- Job: support a user's forearm on the side arm of a walking trainer while he holds an upright grip.
- Datum: the middle of the mounting plate's underside, x forward, z up.
- Mounting plate: steel, 100 x 76 x 5 mm, corners 10 mm, let into the pad's underside and lying on a flat housing.
- Housing top: from x = -65 to 66, about 106 wide.
- Grip: 30 mm thick, its axis at x = 214 and 10 mm outward. The hand needs the space behind it.
- Load: 500 N down from a user who leans on it.
- Bare skin, sweat and disinfectant.
- The same pad must serve left and right arms.
- 200 a year.

A forearm that presses with 500 N needs a soft, wide bed and a skin that can be wiped. Self-skinning foam gives both in one moulding, so no cover has to be sewn. The mould parts along the pad's widest line, and both halves release freely.

The pad is 228 mm long and 110 mm wide. A trough up to 27 mm deep keeps the arm from rolling off, and its floor rises towards the hand. The pad is symmetrical about its length, so one shape fits both arms. It ends 79 mm short of the grip's foam, which leaves room for the hand.

The underside has a pocket 5 mm deep, 0.4 mm larger than the plate at its mouth and tapered by 2°. The plate is bonded in flush, and at least 30 mm of foam lies between it and the arm.

CAD program (CadQuery, mm):

```python
"""Forearm pad."""

import cadquery as cq

PLATE = 5
PAD_PLATE = (100, 76)
PAD_ROWS = [(-108, 30, 12, 20, 29, 1), (-98, 44, 2, 20, 39, 5), (-78, 52, -3, 21, 48, 12), (-35, 55, -3, 24, 56, 20), (10, 55, -3, 29, 64, 25),
            (55, 54, -2, 37, 72, 27), (85, 52, 8, 44, 75, 22), (108, 45, 25, 49, 70, 10), (120, 30, 42, 51, 60, 1)]

sections = []
for x, half, low, mid, high, dip in PAD_ROWS:
    side = [(0.6 * half, low), (0.9 * half, low + 0.25 * (mid - low)), (half, mid), (0.94 * half, high - 0.25 * (high - mid)),
            (0.76 * half, high), (0.42 * half, high - 0.7 * dip)]
    points = [(0, low), *side, (0, high - dip), *[(-y, z) for y, z in reversed(side)]]
    sections.append(cq.Workplane("YZ", origin=(x, 0, 0)).spline(points, periodic=True, makeWire=True).val())

below = cq.Workplane("XY").box(400, 200, 50, centered=(True, True, False)).translate((0, 0, -50))
recess = (
    cq.Workplane("XY")
    .placeSketch(cq.Sketch().rect(PAD_PLATE[0] + 0.4, PAD_PLATE[1] + 0.4).vertices().fillet(10.2))
    .extrude(PLATE, taper=2)
)

pad = cq.Workplane(obj=cq.Solid.makeLoft(sections)).cut(below).cut(recess)

result = pad
```
